- Deck of a small quadcopter: carries four rotors, the boards and the body. Outdoors, frequent knocks. 10,000 a year.
- Datum: centre of its upper face, nose toward -y, z up.
- Motors at (±82.5, ±82.5), each on four M3 screws, 8 mm from its axis along x and y; each lifts 14 N.
- M3 post screws at (±12.2, -80), (±17.7, ±32), (±9.3, 87).
- M3 press nuts for 4.2 mm holes at (±15.25, ±15.25) and (±25.5, ±25.5).
- Radios: M2 screws at (0, -36), (0, -50), (±7, 63). A 7 x 2.9 mm socket at (0, 56) and a 3.8 mm jack at (0, 70) rise through the deck.
- Two 1.2 mm antenna leads drop through near (±6, -71).
- A 9 mm wide lead cover is glued on the line from centre to each motor.
- A 276 mm antenna rod, 2.7 mm thick, lies crosswise at y = 94.8, z = -10.5, and must not be detuned.

The antenna rod passes just below the rear edge, which rules out carbon. I use phenolic laminate, milled from 6 mm sheet and turned over for the lower chamfers.

Arms, spine and four 7 mm edge braces are one piece. The braces tie the motor corners together, so a sideways knock is shared by all the arms, and no joint can work loose. Each arm is 11 mm wide; its 0.9 mm chamfers leave a 9.2 mm flat for the 9 mm lead cover. The motor stands 74 mm beyond the arm's root, so 14 N gives 14 x 74 / 62 mm³ = 17 MPa, well below the laminate's roughly 100 MPa.

A window 15.6 mm wide in the nose passes the antenna leads. Two 9 mm holes clear the socket and the jack, and an 18 mm vent opens under the boards. Window corners are rounded so that cracks don't start there.

The part in CadQuery (millimetres):

```python
"""Main frame."""

import math
import cadquery as cq

FRAME_T = 6
M2_HOLE = 2.2
M3_HOLE = 3.2
PRESS_NUT_HOLE = 4.2
MOTOR_XY = 82.5
FRONT_POST, MID_POST, REAR_POST = (12.2, -80), (17.7, 32), (9.3, 87)
STACK_PITCH = 30.5  # the standard flight stack pattern, M3
BELLY_SCREW_XY = 25.5
RECEIVER_Y, TRANSMITTER_Y, RADIO_SCREW_PITCH, PORT_D = -43, 63, 14, 9
ARM_W, BRACE_W, FRAME_HALF, FRAME_CORNER, FRAME_CHAMFER = 11, 7, 97.5, 8, 0.9
BRACE_IN = FRAME_HALF - BRACE_W
ARM_EDGE = ARM_W / math.sqrt(2)  # an arm's edges are the lines x - y = +-ARM_EDGE
NOSE_HALF, TAIL_HALF, WAIST, ROOT_Y = 14.6, 13.3, 24.2, 34.3
ARM_FLARE, ARM_TIP = 70, 71.3
FRAME_EDGE = [(43.5, -BRACE_IN, 10), (50.5, -FRAME_HALF, 12), (FRAME_HALF, -FRAME_HALF, FRAME_CORNER), (FRAME_HALF, FRAME_HALF, FRAME_CORNER)]
SIDE_WINDOW = [(WAIST, 15, 2), (27, 27 - ARM_EDGE, 4), (ARM_FLARE + ARM_EDGE, ARM_FLARE, 20), (BRACE_IN, ARM_TIP, 2.5)]
REAR_WINDOW = [(TAIL_HALF, BRACE_IN, 3), (ARM_TIP, BRACE_IN, 2.5), (ARM_FLARE, ARM_FLARE + ARM_EDGE, 20), (ROOT_Y - ARM_EDGE, ROOT_Y, 4), (22, ROOT_Y, 3), (TAIL_HALF, 48, 15)]
NOSE_EDGE = [(NOSE_HALF, -54, 30), (21, -ROOT_Y, 2)]
FRONT_WINDOW = [(16, BRACE_W - BRACE_IN, 2), (16, -78.6, 3), (NOSE_HALF, -76.4, 2), *NOSE_EDGE, (ROOT_Y - ARM_EDGE, -ROOT_Y, 4), (ARM_FLARE, -ARM_FLARE - ARM_EDGE, 20), (ARM_TIP, -BRACE_IN, 2.5), (53.5, -BRACE_IN, 8), (46.5, BRACE_W - BRACE_IN, 12)]
NOSE_WINDOW = [(7.8, BRACE_W - BRACE_IN, 3.5), (7.8, -60, 3.5)]  # under the camera; the dipoles' leads pass through it
VENT_D, SHAFT_RELIEF_D = 18, 7
MOTOR_PCD = 16
SIDES = (-1, 1)
CORNERS = [(-1, -1), (1, -1), (1, 1), (-1, 1)]
FRONT_POSTS = [(s * FRONT_POST[0], FRONT_POST[1]) for s in SIDES]
MID_POSTS = [(sx * MID_POST[0], sy * MID_POST[1]) for sx, sy in CORNERS]
REAR_POSTS = [(s * REAR_POST[0], REAR_POST[1]) for s in SIDES]
POSTS = FRONT_POSTS + MID_POSTS + REAR_POSTS
MOTORS = [(sx * MOTOR_XY, sy * MOTOR_XY) for sx, sy in CORNERS]
OUTER_MOTOR_SCREWS = [p for sx, sy in CORNERS for p in ((sx * (MOTOR_XY + MOTOR_PCD / 2), sy * MOTOR_XY), (sx * MOTOR_XY, sy * (MOTOR_XY + MOTOR_PCD / 2)))]
INNER_MOTOR_SCREWS = [p for sx, sy in CORNERS for p in ((sx * (MOTOR_XY - MOTOR_PCD / 2), sy * MOTOR_XY), (sx * MOTOR_XY, sy * (MOTOR_XY - MOTOR_PCD / 2)))]
STACK_SCREWS = [(sx * STACK_PITCH / 2, sy * STACK_PITCH / 2) for sx, sy in CORNERS]
BELLY_SCREWS = [(sx * BELLY_SCREW_XY, sy * BELLY_SCREW_XY) for sx, sy in CORNERS]
RECEIVER_SCREWS = [(0, RECEIVER_Y + s * RADIO_SCREW_PITCH / 2) for s in SIDES]
TRANSMITTER_SCREWS = [(s * RADIO_SCREW_PITCH / 2, TRANSMITTER_Y) for s in SIDES]
TRANSMITTER_PORTS = [(0, TRANSMITTER_Y + s * RADIO_SCREW_PITCH / 2) for s in SIDES]  # its socket and its antenna jack reach up through the frame


def outline(corners):
    """A closed outline with straight sides through corners (x, y, radius)."""
    points = [cq.Vector(x, y) for x, y, _ in corners]
    wire = cq.Workplane("XY")
    for k, (p, (_, _, radius)) in enumerate(zip(points, corners)):
        back, on = (points[k - 1] - p).normalized(), (points[(k + 1) % len(points)] - p).normalized()
        half = back.getAngle(on) / 2
        tangent = radius / math.tan(half)
        start, end = p + back * tangent, p + on * tangent
        middle = p + (back + on).normalized() * (radius / math.sin(half) - radius)
        wire = wire.lineTo(start.x, start.y) if k else wire.moveTo(start.x, start.y)
        wire = wire.threePointArc((middle.x, middle.y), (end.x, end.y))
    return wire.close()


def flip_x(corners):
    return [(-c[0], *c[1:]) for c in reversed(corners)]


def flip_y(corners):
    return [(c[0], -c[1], *c[2:]) for c in reversed(corners)]


def both_sides(corners):
    return corners + flip_x([c for c in corners if c[0]])


def frame_windows():
    right = [flip_y(SIDE_WINDOW) + SIDE_WINDOW, REAR_WINDOW, FRONT_WINDOW]
    return [outline(w) for w in right + [flip_x(w) for w in right] + [both_sides(NOSE_WINDOW)]]


def make_main_frame():
    """Four arms, four braces and the spine in one plate."""
    frame = outline(both_sides(FRAME_EDGE)).extrude(-FRAME_T)
    for window in frame_windows():
        frame = frame.cut(window.extrude(-FRAME_T))
    return (
        frame.faces("|Z").edges().chamfer(FRAME_CHAMFER)
        .faces(">Z").workplane(origin=(0, 0, 0))
        .hole(VENT_D)
        .pushPoints(MOTORS).hole(SHAFT_RELIEF_D)
        .pushPoints(TRANSMITTER_PORTS).hole(PORT_D)
        .pushPoints(POSTS + OUTER_MOTOR_SCREWS + INNER_MOTOR_SCREWS).hole(M3_HOLE)
        .pushPoints(STACK_SCREWS + BELLY_SCREWS).hole(PRESS_NUT_HOLE)
        .pushPoints(RECEIVER_SCREWS + TRANSMITTER_SCREWS).hole(M2_HOLE)
    )


result = make_main_frame()
```
